Four half-bushes line the steering collar of each outboard motor, two at either end, so 20,000 are wanted a year. One half must fit all four places. The leg's journal is 42 mm across and turns all the way round; the collar's bore is 46.4 mm. Journal shoulders, sloping outward at 5 degrees, stand 2 to 2.6 mm from the collar's end faces and carry the motor's weight. In the middle of each half of the collar, 8 mm from the end face, is a 7 mm pocket, 2.5 mm deep. Full thrust puts about 1.3 kN on the most loaded pair. Grease is available, and so is salt water.

Painted castings would gall if they turned on each other, so the liner is acetal, injection moulded. The load is light for it: 1,300 / (42 × 16) = 1.9 MPa on a sleeve 16 mm long.

The sleeve fills the space between journal and collar, with 0.25 mm of play on the journal's radius at its inner end, which the mould's draft opens to 0.4 mm at the flange. A 2 mm flange lies over the collar's end and carries the weight. Its face is dished by 5 degrees, so it meets the sloping shoulder over its whole width and not on one edge.

A 6.7 mm peg drops into the collar's pocket and stops the half from turning with the leg. The half stops up to 0.45 mm short of the middle, so two never jam as the collar closes. Turned over, the same piece fits the other end.

The model, in CadQuery:

```python
"""Swivel liner."""

from math import radians, tan
import cadquery as cq

LEG_D = 42
COLLAR_R = 27.5
LINER_R = 23.2
LINER_L = 16
LINER_FLANGE = 2
LINER_PEG = 8
PEG_D = 7
SEAT_SLOPE = tan(radians(0.6))  # draft on the moulded sleeve, inside and outside
SHOULDER_SLOPE = tan(radians(5))  # the shoulders of the leg's journal are cones, to leave the die; the liners' flanges are dished to match

LINER_JOINT = cq.Plane(origin=(0, 0.4, 0), xDir=(1, 0, 0), normal=(0, 1, -0.02))

r, draft = LEG_D / 2 + 0.25, LINER_L * SEAT_SLOPE
dish = [(q, LINER_FLANGE + (q - LEG_D / 2) * SHOULDER_SLOPE) for q in (COLLAR_R - 2, r + draft)]

liner = (
    cq.Workplane("XZ")
    .polyline([(r, -LINER_L), (LINER_R - draft, -LINER_L), (LINER_R, 0), (COLLAR_R - 2, 0), *dish])
    .close()
    .revolve(180, (0, 0), (0, 1))
)
peg = (
    cq.Workplane("ZX", origin=(0, LINER_R - 1, -LINER_PEG))
    .circle((PEG_D - 0.3) / 2)
    .extrude(3.2, taper=0.6)
)
joint_side = cq.Workplane(LINER_JOINT).rect(4 * COLLAR_R, 4 * COLLAR_R).extrude(2 * COLLAR_R)

result = liner.union(peg).intersect(joint_side)
```
